Close the rear of the drawer space in a bedside cabinet and keep that space square.

Measure heights from the upper face of the cabinet's floor. The underside of the shelf is at 202.5 mm. Floor and shelf are 16 mm solid-wood panels, each with a rebate along its rear edge, 11 mm high and 6 mm deep. The side walls are 268 mm apart, with rebates 5 mm wide and 6 mm deep, too narrow to screw into. Nothing may stand out behind, as the cabinet goes against a wall. The drawers end 3 mm in front of the rebates' floor. Above the shelf is a niche, open at the rear, and over it the cabinet's top, also 16 mm thick, with its upper face at 332 mm.

A sideways push of up to 100 N at the top of the cabinet has to pass through this part; beyond that the loaded cabinet tips. Heated bedroom, 40 to 60% humidity. 1,000 a year.

A solid board would swell and push the rebates apart, so I take 6 mm plywood, which fills the rebate's depth and is stiff in its plane. It is a plain sawn rectangle, 277 x 223.5 mm, with 0.5 mm of play on every edge.

Six countersunk 3 x 20 mm screws hold it, three into the shelf and three into the floor, at the middle and 105 mm to each side. The rows are 213.5 mm apart. The niche has no back, so the side walls act as levers from the floor. Between the middles of the panels, the top is 332 mm above the floor and the shelf 218.5 mm. Without help from the cabinet's glued joints, a push of 100 N puts 100 x 332 / 218.5 = 152 N on the back. Each screw then takes 51 N sideways, and the outer ones 152 x 213.5 / (2 x 210) = 77 N up or down, so 92 N together. On 3 x 6 mm of plywood that is 5.1 MPa, a small part of what it bears. The heads sit flush, and the back can be taken off again.

The model, in FreeCAD:

```python
"""Back. The origin is the middle of its rear face, 101.25 mm above the upper face of the cabinet's floor; y points up and z to the rear.

LEVELS and SHELF_Z count from the underside of the floor, 16 mm lower than its upper face.
"""

import FreeCAD as App
import Part
from FreeCAD import Vector

WIDTH = 300
T = 16  # panels, and the fronts and backs of the drawers
HOUSING = 5  # depth of the case's rebates and housings
PLAY = 0.5  # play of what slides or floats
INSIDE = WIDTH - 2 * T
SPAN = INSIDE + 2 * HOUSING  # length of shelf and bottom
GAP = 1.5
FRONT_H = 99
LEVELS = [T + GAP + n * (FRONT_H + GAP) for n in range(2)]  # lower edges of the fronts
SHELF_Z = LEVELS[-1] + FRONT_H + GAP
SCREW_D = 3
SCREW_HEAD = 2 * SCREW_D
SCREW_HOLE = 3.5
BACK_T, BACK_LAP = 6, 11  # plywood, and its rebate in shelf and bottom
BACK_W, BACK_H = SPAN - 2 * PLAY, SHELF_Z - T + 2 * (BACK_LAP - PLAY)
BACK_SCREW_X = [-105, 0, 105]
BACK_SCREW_Z = (SHELF_Z - T + BACK_LAP) / 2  # above and below its middle

back = Part.makeBox(BACK_W, BACK_H, BACK_T, Vector(-BACK_W / 2, -BACK_H / 2, -BACK_T))
down = Vector(0, 0, -1)
for x in BACK_SCREW_X:
    for s in (-1, 1):
        head = Vector(x, s * BACK_SCREW_Z, 0)
        hole = Part.makeCylinder(SCREW_HOLE / 2, BACK_T, head, down)
        countersink = Part.makeCone(SCREW_HEAD / 2, 0, SCREW_HEAD / 2, head, down)  # 90 degrees
        back = back.cut(hole).cut(countersink)

result = back
Part.show(result)
```
